An operator pushes samples by hand onto a row of six test ports in a white painted front. Each port needs a marker that shows at a glance where to aim.

- The ports are 130 mm apart. Around each, the front is flat and free to a radius of 50 mm.
- A port has a round collar, 16 mm in diameter and 4 mm high, that must seat on the metal front.
- The port's outer end carries a permanently fitted nozzle 17 mm in diameter. A damaged marker should be replaceable without removing it.
- The marker carries no load. It meets drips of glycol liquid and is wiped with soapy water.
- 144 markers a year.

I make the marker a flat yellow ring, 56 mm across and 1 mm thick, glued to the front. Yellow stands out on white, and the colour goes right through, so wiping cannot take it off.

The hole is 18 mm. It leaves 1 mm round the collar, which therefore seats on metal and not on plastic. It also passes over the 17 mm nozzle with 0.5 mm to spare all round, so a new ring can go on with the port complete.

Acrylic sheet suits the job because a laser leaves it with a clean edge, where polycarbonate would char. It can craze under alcohol, but here it is washed with soapy water. The outside radius of 28 mm stays well inside the free 50 mm.

The part in CadQuery (millimetres):

```python
"""Head disc."""

import cadquery as cq

DISC_D, DISC_T, DISC_HOLE = 56, 1, 18


def make_ring(bore, outside, width):
    """A flat ring, from z = 0 up."""
    return cq.Workplane("XY").circle(outside / 2).circle(bore / 2).extrude(width)


result = make_ring(DISC_HOLE, DISC_D, DISC_T)
```
